Hair and carpet threads wind themselves round the axle of a robot car's caster wheel unless each side of the wheel is closed, which is this part's only job; it carries no wheel load. Measured from the wheel's middle plane, the hub has a tube 12 mm in diameter that rises from a 13.2 mm shoulder at 7.5 mm, inside a recess 21.6 mm across that ends flush with the wheel's side at 8.75 mm, and the steel fork leg stands at 11.3 mm. A bronze bush in the tube ends at 11.0 mm and takes the wheel's side load against the leg, so the wheel can shift 0.3 mm either way. The wheel turns at up to 1,140 rpm past the leg, and with one guard a side, 20,000 are used a year.

With no load to carry, the guard can float: the shoulder holds it on one side and the fork's leg on the other, so it needs no clip or glue. It may turn with the wheel or stand still against the leg, and polypropylene slides well enough for both.

A 20.4 mm disc fills the recess with a gap of about 0.6 mm all round, small enough to turn most threads away. It is 1.2 mm thick, so its face ends just inside the wheel's side when the guard sits on the shoulder. A 14.5 mm collar carries on toward the leg and covers the tube, where a thread would otherwise catch. Overall the guard is 3.2 mm long in a 3.8 mm space, which leaves 0.6 mm of float while the wheel is midway between the legs. With the wheel hard over, the space shrinks to 3.5 mm and 0.3 mm of float is left. A 3.5 mm guard would have none there, and one moulded slightly long would take side load that belongs to the bush. The collar, ending at 10.7 mm, still covers the tube, which ends at 10.5 mm. The price of the float is a gap between collar and leg of up to 0.6 mm with the wheel midway, and up to 0.9 mm on the side that the wheel has moved away from, where a fine thread can still slip in.

The bore is 12.25 mm, for free running on the tube, with 0.3 mm chamfers at both ends. The collar's outside has about 1.6° of draft, and a plain two-plate mould makes the part.

The model, in CadQuery:

```python
"""Thread guard. A cap that closes the hub's side: its collar floats on the tube, captive between the shoulder and the fork's leg.

z = 0 is the face that sits on the shoulder, 7.5 mm from the wheel's middle plane; z runs toward the leg.
"""

import math
import cadquery as cq

LEAD_IN = 0.3
MOULD_DRAFT = 1
GUARD_D = 20.4
GUARD_T = 1.2
GUARD_EDGE_R = 0.5
GUARD_BORE, GUARD_COLLAR_D, GUARD_H = 12.25, 14.5, 3.2  # 0.3 of float is left with the wheel hard over


def tan(angle):
    return math.tan(math.radians(angle))


r, bore, collar = GUARD_D / 2, GUARD_BORE / 2, GUARD_COLLAR_D / 2
guard = (
    cq.Workplane("XZ")
    .polyline([(bore, LEAD_IN), (bore + LEAD_IN, 0), (r, 0), (r, GUARD_T), (collar, GUARD_T), (collar - GUARD_H * tan(MOULD_DRAFT), GUARD_H),
               (bore + LEAD_IN, GUARD_H), (bore, GUARD_H - LEAD_IN)])
    .close()
    .revolve(360, (0, 0, 0), (0, 1, 0))
    .edges("%CIRCLE")
    .filter(lambda e: abs(e.Center().z - GUARD_T) < 1e-4)
    .fillet(GUARD_EDGE_R)
)

result = guard
```
